Each drive wheel of the robot hangs on a swing arm whose steel axle turns in two bearings, one on each side of the arm. Please design the block that holds one such bearing under the base plate. The same block should serve all four places, which makes 160 a year.

The axle's centre lies 35 mm below the plate's underside. The bearing is a flanged, lined bush, 14 mm outside, 16 mm long, plus a flange 20 mm across and 1 mm thick. The plate is 10 mm steel with two 6.6 mm holes, 7 mm ahead of the axle's centre and 7 mm behind it.

The tyre passes 20 mm behind the axle's centre, at the same height. Along the axle you have 18 mm without the flange.

Count on 500 N in any direction across the axle, from wheel load, driving and braking together. The arm swings only 7 degrees.

500 N on a 14 × 16 seat is 2.2 N/mm², so aluminium 6061 is ample and needs no coating indoors. The outline is the shortest path from bush to plate: a radius of 14 round the axle, which leaves 7 of wall round the bore, drawn up to a foot 28 wide. That keeps the block 6 clear of the tyre.

It is 17 thick, so the 16 mm bush ends inside it and the flange bears on a flat face. Two M6 threads run 15 deep from the foot, under the plate's holes, and stop 13 above the bore. The screws come from above, where a key reaches them.

The block is milled from one side, outline and bore together, then turned over and faced; a jig places the threads. It is symmetrical front to back and side to side, so one block does for all four places.

CAD program (CadQuery, mm):

```python
"""Pivot block. x runs along the axle; z counts up from the floor, so the axle's centre lies at 80 and the plate's underside at 115."""

import cadquery as cq

CHASSIS_Z = (115, 125)
WHEEL_D = 160
AXLE_Z = WHEEL_D / 2
PIVOT_BLOCK_T = 17
PIVOT_BOLT_Y = 7
PIVOT_SEAT = 14

half = PIVOT_BLOCK_T / 2
part = (
    cq.Workplane("YZ")
    .moveTo(-14, AXLE_Z)
    .threePointArc((0, AXLE_Z - 14), (14, AXLE_Z))
    .lineTo(14, CHASSIS_Z[0])
    .lineTo(-14, CHASSIS_Z[0])
    .close()
    .moveTo(0, AXLE_Z)
    .circle(PIVOT_SEAT / 2)
    .extrude(half, both=True)
    .faces(">Z")
    .workplane(origin=(0, 0, CHASSIS_Z[0]))
    .pushPoints([(0, side * PIVOT_BOLT_Y) for side in (1, -1)])
    .hole(6, 15)
)

result = part
```
